This plate carries a welding slide along a boom. Datum: centre of its front face, x along the boom, z up.

- Four roller blocks behind, at (±190, ±200): each four M12 on a 54 square and a central 15 mm adjusting pin, turned from the front, then locked.
- Saddle in front: six M8 from behind at x 140, 180, 220, z ±76; 8 mm dowels at (135, 0), (225, 0). The moving slide passes 8 mm before the plate.
- Pinion, 44 across, through at (−172, 97); its motor plate: M8 at x −200, −87, z 52, 142.
- Accessories: M8 at (−142/−122, −100), (218.5/238.5, −38), (63/107, 203/238); M6 at (−207/−137, 73), (0, 190/210); M3 behind at (216/240, 100), lead at (60, 100); M12 × 1 switch at (−228, −100).
- Moment from the slide: 350 N m. 10 a year.

Everything on this carriage takes its alignment from one plate, so flatness comes first. I use 25 mm aluminium tooling plate, whose faces need no machining, and rout the 500 × 520 outline and the larger holes in one clamping. The small holes are drilled and tapped in that clamping too, as 10 plates a year don't pay for a jig. The dowel holes and the four 15 mm bores are reamed. Only the M3 holes behind and the four holes in the side edges need the plate turned.

At 350 N m the bending stress stays below 10 MPa, even beside the pinion's 50 mm hole. The thickness is there for stiffness and thread length.

The slide passes only 8 mm in front, less than an M12 head. The sixteen block screws are therefore counterbored 13 mm deep.

Each adjusting pin turns in a fitted 15 mm bore. An M8 set screw locks it from the plate's side edge, 60 mm away, through a hole at mid-thickness. The set screw can be reached with the slide in place. The two pins at x 190 and their blocks' screws can't, as they lie behind the slide: they are set before it goes on, and it comes off to adjust them again.

The saddle's holes are plain, as its screws come from behind. Most accessories have threads right through.

The model, in CadQuery:

```python
"""Inner carriage plate."""

import cadquery as cq

CLEAR = {8: 9, 12: 13.5}  # ISO 273, medium
SINK = {12: (26, 13)}  # counterbore, depth
LEAD_IN = 0.5


def grid(xs, zs):
    return [(x, z) for x in xs for z in zs]


def both(size):
    return (-size, size)


def shift(points, x=0, z=0):
    return [(p[0] + x, p[1] + z) for p in points]


BOOM_H = 280
BOOM_Z = 1980
SMALL_SLOT_Z = 100
MODULE = 2
PINION_TEETH = 20
RACK_H = 25
PINION_R = MODULE * PINION_TEETH / 2
STOP_SCREWS = grid((-59, -39), [0])
CARRIAGE_X, CARRIAGE_RANGE = (1615, 2675), ([-600, 960], [-1055, 505])
CARRIAGE_GAP = CARRIAGE_X[1] + CARRIAGE_RANGE[1][1] - CARRIAGE_X[0] - CARRIAGE_RANGE[0][1]  # least distance between the centres of the boom's two carriages
PLATE_W = 500
PLATE_H = 520
PLATE_T = 25
BLOCK_X = 190
BLOCK_Z = 200
BLOCK_SCREWS = grid(both(27), both(27))
ECCENTRIC_D = 15
ECCENTRIC_LOCK_SINK = 32
PINION_X, PINION_Z = -172, BOOM_H / 2 - RACK_H + MODULE - PINION_R
MOTOR_PLATE_SCREWS = grid(both(45), (28, -85))
SWITCH_X, LUG_X = -228, -181
BUMPER_L, BUMPER_Z = 25, -38  # where the two carriages would meet
BUMPER_X = CARRIAGE_GAP / 2 - BUMPER_L
GAP_SWITCH_AT = (228, 100)
GAP_SWITCH_SCREWS = grid(both(12), [0])
GAP_LEAD_X = 60
NIP_GUARD_SCREWS = grid(both(35), [-24])
POST_X = 0
POST_SCREWS = grid([0], (0, 20))
POST_Z = 190
CHAIN_H = 100
CHAIN_Z = 2338
DRIVER_X = 85
DRIVER_SCREWS = grid(both(22), (-105, -70))
SLIDE_X = 180
SADDLE_BOLTS, SADDLE_DOWELS = grid((-40, 0, 40), both(76)), grid(both(45), [0])
DOWEL_D = 8


def tapped(d, depth, pitch):
    """A blind tapped hole: the tap drill goes three pitches deeper, and leaves its point."""
    core, deep = d - pitch, depth + 3 * pitch
    return (
        cq.Workplane("XY")
        .polyline([
            (0, 0),
            (d / 2, 0),
            (d / 2, -depth),
            (core / 2, -depth),
            (core / 2, -deep),
            (0, -deep - 0.3 * core),
        ])
        .close()
        .revolve(360, (0, 0), (0, 1))
    )


corners = grid(both(BLOCK_X), both(BLOCK_Z))

# holes run along +Y from the face at y = 0
plate = (
    cq.Workplane("XZ")
    .rect(PLATE_W, PLATE_H)
    .extrude(-PLATE_T)
    .edges("|Y")
    .fillet(3)
    .pushPoints([p for corner in corners for p in shift(BLOCK_SCREWS, *corner)])
    .cboreHole(CLEAR[12], *SINK[12])
    .pushPoints(corners)
    .cskHole(ECCENTRIC_D, ECCENTRIC_D + 2 * LEAD_IN, 90)
)

# set screws lock the eccentric pins
mouths = grid([PLATE_T / 2], both(BLOCK_Z))
locks = (
    cq.Workplane("YZ", origin=(PLATE_W / 2, 0, 0))
    .pushPoints(mouths)
    .circle(CLEAR[8] / 2)
    .extrude(-ECCENTRIC_LOCK_SINK)
    .pushPoints(mouths)
    .circle(8 / 2)
    .extrude(-(PLATE_W / 2 - BLOCK_X))
)
plate = plate.cut(locks).cut(locks.mirror("YZ"))

plate = (
    cq.Workplane("XZ")
    .add(plate.val())
    .pushPoints([(PINION_X, PINION_Z)])
    .hole(50)
    .pushPoints([(PINION_X - v, PINION_Z + u) for u, v in MOTOR_PLATE_SCREWS])
    .hole(8)
    .pushPoints(shift(SADDLE_BOLTS, SLIDE_X))
    .hole(CLEAR[8])
    .pushPoints(shift(SADDLE_DOWELS, SLIDE_X))
    .hole(DOWEL_D)
    .pushPoints([(SWITCH_X, -SMALL_SLOT_Z)])
    .hole(12)
    .pushPoints([(LUG_X - x, -SMALL_SLOT_Z) for x, _ in STOP_SCREWS])
    .hole(8)
    .pushPoints(shift(STOP_SCREWS, BUMPER_X, BUMPER_Z))
    .hole(8)
    .pushPoints(shift(NIP_GUARD_SCREWS, PINION_X, PINION_Z))
    .hole(6)
    .pushPoints(shift(POST_SCREWS, POST_X, POST_Z))
    .hole(6)
    .pushPoints(shift(DRIVER_SCREWS, DRIVER_X, CHAIN_Z - CHAIN_H / 2 - BOOM_Z))
    .hole(8)
    .pushPoints([(GAP_LEAD_X, GAP_SWITCH_AT[1])])
    .hole(11)
)

for x, z in shift(GAP_SWITCH_SCREWS, *GAP_SWITCH_AT):
    plate = plate.cut(tapped(3, 7, 0.5).translate((x, PLATE_T, z)))

result = plate
```
